A small robot joint locks when a pin catches a steel star on the motor shaft. To spare the gear, the star must slip under shock. This part is the friction face, one on each side of the star.

- Shaft: 17.01 mm, with two flats 15.8 mm apart. The part turns with the shaft while the star slips.
- Star: steel, 2 mm thick; the gaps between its points reach in to 14.4 mm from the axis.
- A disc spring, 27.7 mm outside and 17.3 inside, clamps the stack with 80 N.
- Between the two retaining rings are 4.15 mm. The star takes 2 and the pressed spring 0.55; the rest is for two of these parts.
- The pin stands 16 mm from the axis at its near side.
- Slip torque: 0.30 to 0.50 N m, dry.

We use 21,000 a year.

The stack leaves 1.6 mm for two washers, so each is 0.8 mm thick. That suits strip, and at 21,000 a year a compound die cuts hole and rim in one stroke and keeps them concentric. Tumbling takes off the burr, which would otherwise score the star and hold the faces apart.

Phosphor bronze runs dry against steel without seizing. With friction of 0.2, 80 N and a mean radius of 11.3 mm, each face slips at 0.18 N m and the pair at 0.36, inside the range. Friction varies, so this needs a test.

The outside is 28 mm. It supports the spring's 27.7 mm rim, stays just inside the gaps of the star and clears the pin by 2 mm. The pressure is only 80 N / 383 mm² = 0.2 MPa.

The hole is 17.2 mm across with two flats 15.9 mm apart. It slides over the shaft with 0.05 mm at each flat, and the flats carry the torque without a separate key.

The part in OpenSCAD (millimetres):

```openscad
// Small brake washer.

$fn = 96;

journal = 17;
axle_flats = 15.8;
lining_d = 28;
LINING_T = 0.8;
eps = 0.01;

// Radius, and half the width across the flats.
r = journal / 2 + 0.1;
flat = axle_flats / 2 + 0.05;

module lining_bore() {
    intersection() {
        circle(r);
        square([2 * flat, lining_d], center = true);
    }
}

difference() {
    cylinder(r = lining_d / 2, h = LINING_T);
    translate([0, 0, -eps])
        linear_extrude(LINING_T + 2 * eps)
            lining_bore();
}
```
